Four supports carry the tank of a water bath, so we need 12,000 a year. Take the axis of the foot screw and the top of the bottom panel as datum.

The screw is an M4 that comes up from below through the panel; nobody can hold a nut from above. The tank's floor, 0.8 mm stainless 304, is 58.2 mm above the panel. It is flat only from 5 mm inboard of the screw axis; 15 mm to the side, toward the tank's corner, only from 12 mm inboard. The support stays on the tank for good, and tank and supports come out together when the screws are undone.

With the tank brim-full and loaded, each support takes 70 N straight down. Two cable bundles pass along it, about 12 and 38 mm above the panel, and must be held there. It gets warm and damp, and is pickled with the tank.

The floor starts inboard of the screw, so the support is a Z: an 18 mm lap inward at the top, a web 13 mm inboard of the screw, and a 24 mm foot outward. In 304 it can be spot-welded to the tank and pickled with it. 12,000 a year suits a progressive die.

The strip is 30 mm wide and 1.5 thick. The web is weakest at its slots, where 24 mm remain: 70 N × 13 mm / (24 × 1.5² / 6) = 101 MPa, about half the yield strength. At 1.0 mm it would be 228 MPa, about at yield.

A 5.4 mm hole in the foot takes a press-in M4 nut, so the screw needs no second hand. The nut must be of hardened stainless steel: a common zinc-plated one is too soft to bite into 304, and the pickle would attack it. Four slots of 6 x 3 mm leave two bars, centred at 12 and 38 mm, for cable ties.

CAD program (OpenSCAD, mm):

```openscad
// Stay: one of the four supports. x = 0 is the middle of its web and z = 0 the top of the bottom panel; the screw's axis is at x = FOOT_OUT.

$fn = 96;

T = 1;  // painted steel sheet
S = 0.8;  // stainless sheet
TOP = 220;
FOOT_H = 10;
BASE = FOOT_H + T;
CLINCH_HOLE = 5.4;
TANK_H = 150;
FLOOR = TOP - TANK_H;
UNDER = FLOOR - S;
STAY_T = 1.5;
STAY_W = 30;
STAY_TOP = 18;
STAY_FOOT = 24;
FOOT_OUT = 13;
STAY_H = UNDER - BASE;
// two bars for cable ties in each stay
TIE_LOW = 12;
TIE_HIGH = 38;
TIE_SLOT = [6, 3];
TIE_SLOTS = [for (bar = [TIE_LOW, TIE_HIGH], s = [-1, 1]) [0, bar + s * 4]];

BEND_IN = STAY_T;  // inner radius of one thickness
BEND_OUT = BEND_IN + STAY_T;
eps = 0.01;

function arc(centre, r, from, to, steps = $fn / 4) =
    [for (i = [0 : steps])
        let (a = from + (to - from) * i / steps)
        centre + r * [cos(a), sin(a)]];

// Section of the bent sheet, x outwards and y up
module section() {
    top_bend = [STAY_T / 2 - BEND_OUT, STAY_H - BEND_OUT];
    foot_bend = [BEND_OUT - STAY_T / 2, BEND_OUT];
    polygon(concat(
        [[-STAY_TOP, STAY_H]],
        arc(top_bend, BEND_OUT, 90, 0),
        arc(foot_bend, BEND_IN, 180, 270),
        [[STAY_FOOT, STAY_T], [STAY_FOOT, 0]],
        arc(foot_bend, BEND_OUT, 270, 180),
        arc(top_bend, BEND_IN, 0, 90),
        [[-STAY_TOP, STAY_H - STAY_T]]
    ));
}

module stay() {
    difference() {
        rotate([90, 0, 0])
            linear_extrude(STAY_W, center = true)
                section();
        translate([FOOT_OUT, 0, -eps])
            cylinder(d = CLINCH_HOLE, h = STAY_T + 2 * eps);
        for (p = TIE_SLOTS)
            translate([0, p[0], p[1]])
                cube([2 * STAY_T, TIE_SLOT[0], TIE_SLOT[1]], center = true);
    }
}

stay();
```
